- The moving output of a micro linear servo: nut, guide and pushrod arm.
- Datum: screw axis at the nut's middle; y rearward, z up; mm.
- Screw: steel, right-hand 1.2 × 0.3, up to 7,400 rpm.
- Nylon frame: channel 2.4 wide; ledges at z 0.84 in a recess 3.1 wide and 14.6 long, whose ends are the stops.
- Cover: underside z 1.5, 0.3 thick, slot 14.3 × 1.6.
- Travel ±4.5, plus 0.4 to each stop.
- Pushrod: 0.6 wire at z 3.0, 4.4 or 5.8, loading 1.57 N along y.
- Wiper: 0.05 sheet under the slider at z −2.0, with an oblong hole 1.1 × 0.5 (long across) at y −1.35. The board is at z −2.7.
- Slack between pushrod and wiper: 0.3 at most.
- 200,000 a year; greased, short moves.

At the top hole the pushrod tips the slider with 1.57 × 5.8 = 9.1 N mm. Two shoes, 4.8 mm long and 0.6 mm thick, take that between ledge and cover. With 0.06 mm of play over 4.6 mm of flat, the top hole moves 2 × 0.06 / 4.6 × 8.5 = 0.22 mm against the wiper.

The nut is 3.5 mm long, about ten turns. Its thread is cut 0.08 mm oversize, so it floats on the screw and carries thrust only. I mould it in acetal, which slides well on steel and nylon, with a plain 0.9 mm hole that is then drilled and tapped. That avoids an unscrewing core barely over a millimetre thick.

The horn is 1.2 mm thick, 0.2 mm clear of the slot on each side, and tapers from 3.3 to 2.2 mm. Three 0.65 mm holes take the wire with 0.05 mm of play, so the top hole's slack is 0.22 + 0.05 = 0.27 mm, within the 0.3 mm asked. Holes of 0.7 mm would let the wire in more easily, but with 0.22 + 0.1 = 0.32 mm they would miss by 0.02 mm. An oblong peg underneath is heat staked over the wiper and keeps it from turning.

CAD program (build123d, mm):

```python
"""Slider. Horn, shoes and nut, about the middle of the nut."""

import math
from build123d import *

AXIS_H = 2.7
WALL_H = 4.2
SLOT_W = 1.6
THREAD_D = 1.2
PITCH = 0.3
NUT_CORE_D, NUT_BORE, NUT_MOUTH_D = 0.9, 1.0, 1.3  # as moulded, as drilled, and its lead-in
THREAD_PLAY, NUT_FLAT = 0.08, 0.06  # the tap's oversize and crest: the nut floats on the thread and carries thrust only
SLIDER_L, SLIDER_W, SLIDER_R, BASE_H = 3.5, 2.2, 0.4, 0.7
HORN_T, HORN_ROOT, HORN_TIP, HORN_H = 1.2, 3.3, 2.2, 9.7
HORN_CROWN, HORN_CORNER_R, EDGE_R = 0.45, 0.4, 0.15
LINK_D, LINK_H, LINK_PITCH, LINK_HOLES = 0.65, 5.7, 1.4, 3  # only 0.05 over the wire, to limit the slack at the wiper
PEG_L = 1.0
PEG_W = 0.4
PEG_Y = -1.35
STAKE_RIM = 0.2
STAKE_T = 0.2
SHOE_L = 4.8
SHOE_SPAN = 3.0
SHOE_T = 0.6
SHOE_R = 0.1
SHOE_PLAY = 0.06
LEDGE_H = WALL_H - SHOE_T - SHOE_PLAY
WIPER_T = 0.05
LOW = (Align.CENTER, Align.CENTER, Align.MIN)


def across(y):
    """The x-z plane at y; its normal points to -y."""
    return Plane.XZ.offset(-y)


def thread_turn(tip_d, flat, base_d):
    """One right-hand turn about z of a 60 degree tooth, flat wide at tip_d; it starts on +y."""
    half = flat / 2 + abs(base_d - tip_d) / 2 * math.tan(math.radians(30))
    with BuildSketch(Plane.XZ, mode=Mode.PRIVATE) as tooth:
        Polygon((tip_d / 2, -flat / 2), (base_d / 2, -half), (base_d / 2, half), (tip_d / 2, flat / 2), align=None)
    return Rot(0, 0, 90) * Solid.sweep(Face(tooth.sketch.wire()), Edge.make_helix(PITCH, PITCH, THREAD_D / 2), is_frenet=True)


staked = True
tapped = True

root, crown = WALL_H - SHOE_T / 2 - AXIS_H, HORN_H - AXIS_H
groove = thread_turn(THREAD_D + THREAD_PLAY, NUT_FLAT, NUT_BORE - 0.02)
underside, sole = Plane.XY.offset(BASE_H - AXIS_H), Plane.XY.offset(LEDGE_H + SHOE_PLAY / 2 - AXIS_H)
with BuildPart() as slider:
    with BuildSketch(Plane.YZ) as horn:
        with BuildLine():
            Polyline((-HORN_TIP / 2, crown - HORN_CROWN), (-HORN_ROOT / 2, root), (HORN_ROOT / 2, root), (HORN_TIP / 2, crown - HORN_CROWN))
            ThreePointArc((HORN_TIP / 2, crown - HORN_CROWN), (0, crown), (-HORN_TIP / 2, crown - HORN_CROWN))
        make_face()
        fillet(horn.vertices().group_by(Axis.Y)[-1], HORN_CORNER_R)
    extrude(amount=HORN_T / 2, both=True)
    fillet([e for e in slider.edges() if abs(e.center().X) > HORN_T / 4 and e.center().Z > root + 0.1], EDGE_R)
    with Locations(*[Plane.YZ * Pos(0, LINK_H - AXIS_H + k * LINK_PITCH) for k in range(LINK_HOLES)]):
        Cylinder(LINK_D / 2, HORN_T, mode=Mode.SUBTRACT)

    # Shoes, which reach past the nut on either side of the cover's slot, and the body under them
    with BuildSketch(sole):
        Rectangle(SHOE_SPAN, SHOE_L)
        with GridLocations(1, SLIDER_L + SHOE_L, 1, 2):
            RectangleRounded(SLOT_W, SHOE_L, SHOE_R, mode=Mode.SUBTRACT)
    extrude(amount=SHOE_T)
    fillet([e for e in slider.edges().filter_by(Axis.X) if abs(e.center().Y) > SHOE_L / 2 - 0.01], SHOE_R)
    with BuildSketch(underside):
        RectangleRounded(SLIDER_W, SLIDER_L, SLIDER_R)
    extrude(amount=sole.origin.Z - underside.origin.Z)

    # The wiper's peg, and its head after heat staking
    with BuildSketch(underside):
        with Locations((0, PEG_Y)):
            peg = SlotOverall(PEG_L, PEG_W)
    with BuildSketch(underside.offset(-WIPER_T), mode=Mode.PRIVATE) as head:
        with Locations((0, PEG_Y)):
            SlotOverall(PEG_L + 2 * STAKE_RIM, PEG_W + 2 * STAKE_RIM)
    extrude(amount=-WIPER_T - (0 if staked else STAKE_T * head.sketch.area / peg.area))
    if staked:
        extrude(head.sketch, -STAKE_T)

    # Nut, with a lead-in at each end
    with Locations(Plane.XZ):
        Cylinder((NUT_BORE if tapped else NUT_CORE_D) / 2, SLIDER_L, mode=Mode.SUBTRACT)
    if tapped:
        turns = math.ceil(SLIDER_L / 2 / PITCH) + 1
        with Locations(*[across((k + 0.5) * PITCH) for k in range(1 - turns, turns)]):
            add(groove, mode=Mode.SUBTRACT)
    with Locations(*[Plane((0, -way * SLIDER_L / 2, 0), z_dir=(0, way, 0)) for way in (-1, 1)]):
        Cone(NUT_MOUTH_D / 2, NUT_CORE_D / 2, (NUT_MOUTH_D - NUT_CORE_D) / 2, align=LOW, mode=Mode.SUBTRACT)

result = slider.part
```
